The top of our survey aircraft's pod has an opening over the wing joint. Design the part that stiffens its edge from inside and holds the covers. One per aircraft, 50 a year.

x is forward from the firewall, y from the centre, z from the ground. The skin is open above z 450 from x 268 to 407. The next hatch opening starts there and goes down to z 431. Inside, the skin curves up to z 475 and is about 163 mm wide at z 437.

The wing cover stands on four 10 mm posts at x 282, y ±38 and x 384, y ±16, ending at z 465.5. The hatch ahead has one at x 420, y 0, ending at z 468.5. M3 screws come down through the posts and reach 4 mm past their ends. They are undone often. Air lifts the cover with about 30 N.

A hand must reach in to turn knurled screws at x 380, z 413, on both side walls at y ±70.

The frame has to follow a doubly curved skin and carry five bosses at set heights. I print it in PA12 powder, which at 50 a year needs no mould.

It is a 3 mm band, curved like the skin with 0.1 mm for glue, from x 230 to 430 and upward from z 437. That gives a 13 mm lap below the side edges of the opening and 38 mm behind it.

Each boss is 15 mm across, with a 10.6 mm recess that centres the cover's post. Below it a 4 mm hole takes a brass M3 insert, because threads in nylon would wear with frequent opening. The load is only about 8 N per cover screw.

The middle is cut away, 84 x 130 mm, for the hand. Two further cut-outs of 60 x 36 mm lie above the knurled screws. Their inside corners are rounded, by 12 or 15 mm.

The model, in FreeCAD:

```python
"""Deck frame."""

import math
import FreeCAD as App
import Part
from FreeCAD import Vector

GLUE = 0.1  # bond line between a skin and what it lies on
POD_SKIN = 1.7
POD_ROWS = [
    (-30, 75, 258, 420, 337, 3.4), (0, 78, 256, 428, 337, 3.4), (70, 85, 252, 446, 337, 3.2),
    (160, 94, 248, 463, 337, 3.1), (260, 99, 244, 473, 337, 3.0), (400, 100, 240, 477, 337, 2.9),
    (640, 100, 237, 477, 336, 2.8), (740, 98, 236, 474, 334, 2.7), (826, 95, 236, 466, 330, 2.6),
    (912, 89, 236, 450, 324, 2.5), (997, 78, 238, 426, 316, 2.3), (1061, 66, 243, 401, 310, 2.2),
    (1104, 54, 252, 378, 306, 2.1), (1143, 39, 266, 349, 303, 2), (1168, 24, 280, 327, 302, 2),
    (1178, 12, 291, 314, 302, 2), (1181, 4, 298, 306, 302, 2),
]
POD_DRAFT = 1.5
MID_HATCH_Z = 432
COVER_SCREWS, COVER_SEAT = [(282, 38), (282, -38), (384, 16), (384, -16)], 465.5
MID_HATCH_SCREWS, MID_HATCH_SEAT = [(420, 0), (577, 0)], 468.5
DECK_FRAME_X = (230, 430)
DECK_FRAME_Z = 437
LEDGE = 3
WING_BOLTS = [(232, 412), (380, 413.5)]
SIDES = (1, -1)  # left, right


def sin(degrees):
    return math.sin(math.radians(degrees))


def cos(degrees):
    return math.cos(math.radians(degrees))


def tan(degrees):
    return math.tan(math.radians(degrees))


def evened(rows, count, weights):
    """Rows at even steps, on curves that pass through the given ones and never overshoot them."""
    steps = [math.hypot(*((v - u) * w for u, v, w in zip(a, b, weights))) for a, b in zip(rows, rows[1:])]
    rates = [[(v - u) / h for u, v in zip(a, b)] for a, b, h in zip(rows, rows[1:], steps)]
    slopes = [rates[0], *([2 * p * q / (p + q) if p * q > 0 else 0 for p, q in zip(a, b)] for a, b in zip(rates, rates[1:])), rates[-1]]
    out = []
    for i in range(count):
        s, k = i * sum(steps) / (count - 1), 0
        while k < len(steps) - 1 and s > steps[k]:
            s, k = s - steps[k], k + 1
        t, h = s / steps[k], steps[k]
        out.append(tuple((1 + 2 * t) * (1 - t) ** 2 * a + t * (1 - t) ** 2 * h * p + t * t * (3 - 2 * t) * b + t * t * (t - 1) * h * q
                         for a, b, p, q in zip(rows[k], rows[k + 1], slopes[k], slopes[k + 1])))
    return out


def between(rows, value):
    """The row at which the rising first column has this value."""
    k = min(max(sum(r[0] <= value for r in rows), 1), len(rows) - 1)
    t = (value - rows[k - 1][0]) / (rows[k][0] - rows[k - 1][0])
    return tuple(a + (b - a) * t for a, b in zip(rows[k - 1], rows[k]))


def inset_rows(rows, inset):
    """Pod rows moved inward by inset, each with the draft that it needs at the centre seam."""
    out = []
    for k, (x, half, low, high, mid, full) in enumerate(rows):
        a, b = rows[max(k - 1, 0)], rows[min(k + 1, len(rows) - 1)]
        slopes = [way * (b[i] - a[i]) / (b[0] - a[0]) for i, way in ((1, 1), (2, -1), (3, 1))]
        mean = sum(slopes) / 3
        shift = inset * mean / math.hypot(1, mean)
        less = [inset * math.hypot(1, s) - s * shift for s in slopes]
        out.append((x + shift, half - less[0], low + less[1], high - less[2], mid, full, tan(POD_DRAFT) * min(math.hypot(1, mean), 3)))
    return out


def pod_rows(inset, count=56):
    return inset_rows(evened(POD_ROWS, count, (1, 2.5, 1.5, 1.5)), inset)


def pod_line(row):
    """The left half of a section as (y, z), from the belly to the top."""
    _, half, low, high, mid, full, draft = row
    points = []
    for k in range(241):
        out = abs(sin(k * 0.75)) ** (2 / full) if 0 < k < 240 else 0
        rise = abs(cos(k * 0.75)) ** (2 / full)
        depth = (mid - low if k < 120 else high - mid) - draft * half * out
        points.append((half * out, mid + depth * rise * (-1 if k < 120 else 1)))
    return points


def spline(points, start, end):
    """The cubic spline through points at the parameters 0, 1, 2..., with these derivatives at its ends."""
    last = len(points) - 1
    second, second_last = points[0] + start * (1 / 3), points[-1] - end * (1 / 3)
    rest, gain, steps = second, 0.0, []
    for k in range(1, last):
        a = 1 / 4 if k == 1 else 1 / 6
        c = 1 / 4 if k == last - 1 else 1 / 6
        pivot = 1 - a - c - a * gain
        rest, gain = (points[k] - rest * a) * (1 / pivot), c / pivot
        steps.append((rest, gain))
    poles = [points[-1], second_last]
    for rest, gain in reversed(steps):
        poles.append(rest - poles[-1] * gain)
    poles += [second, points[0]]
    poles.reverse()
    curve = Part.BSplineCurve()
    curve.buildFromPolesMultsKnots(poles, [4] + [1] * (last - 1) + [4], [float(k) for k in range(last + 1)], False, 3)
    return curve.toShape()


def pod_section(row):
    """A section across x."""
    x, draft, line = row[0], row[6], pod_line(row)
    run = [(0.0, *line[0])]
    for a, b in zip(line, line[1:]):
        run.append((run[-1][0] + math.dist(a, b), *b))
    spots, step = [between(run, run[-1][0] * k / 20)[1:] for k in range(21)], run[-1][0] / 20

    def flank(s):
        ways = [Vector(0, s * way, draft).normalize() * step for way in (1, -1)]
        return spline([Vector(x, s * y, z) for y, z in spots], *ways)

    return Part.Wire([flank(1), flank(-1)])


def pod_body(inset, x0, x1):
    """The solid inside the pod's skin by inset, over at least x0 to x1."""
    sections = [pod_section(r) for r in pod_rows(inset) if x0 - 60 < r[0] < x1 + 60]
    return Part.makeLoft(sections, True, False, False, 8)


def rod(x, y, z, d, length):
    return Part.makeCylinder(d / 2, length, Vector(x, y, z))


LINING = POD_SKIN + GLUE


def lining(x0, x1, z, screws, seats):
    """A band bonded inside the pod's top, with a boss and a brass insert for each cover screw."""
    room = pod_body(LINING + LEDGE, x0, x1)
    room = room.cut([rod(x, y, seat - 7, 15, 30) for (x, y), seat in zip(screws, seats)])
    band = Part.makeBox(x1 - x0, 240, 500 - z, Vector(x0, -120, z))
    band = band.common(pod_body(LINING, x0, x1))
    band = band.cut(room)
    band = band.cut([rod(x, y, seat, 10.6, 30) for (x, y), seat in zip(screws, seats)])
    return band.cut([rod(x, y, seat - 8, 4, 9) for (x, y), seat in zip(screws, seats)])


def round_uprights(shape, x, radius):
    """Round the upright edges, 60 long, that stand at this x."""
    edges = [e for e in shape.Edges if abs(e.Length - 60) < 1e-3 and abs(e.CenterOfMass.x - x) < 1e-3]
    return shape.makeFillet(radius, edges)


frame = lining(*DECK_FRAME_X, DECK_FRAME_Z, COVER_SCREWS + MID_HATCH_SCREWS[:1], [COVER_SEAT] * 4 + [MID_HATCH_SEAT])

hand_x = (COVER_SCREWS[0][0] + COVER_SCREWS[-1][0]) / 2
front_x = WING_BOLTS[1][0] - 10
opening = Part.makeBox(84, 130, 60, Vector(hand_x - 42, -65, MID_HATCH_Z))  # for the hand that turns the wing screws
opening = opening.fuse([Part.makeBox(60, 36, 60, Vector(front_x - 30, side * 47 - 18, MID_HATCH_Z))
                        for side in SIDES]).removeSplitter()  # over the front ones
opening = round_uprights(opening, hand_x - 42, 15)
opening = round_uprights(opening, front_x + 30, 12)

result = frame.cut(opening)
Part.show(result)
```
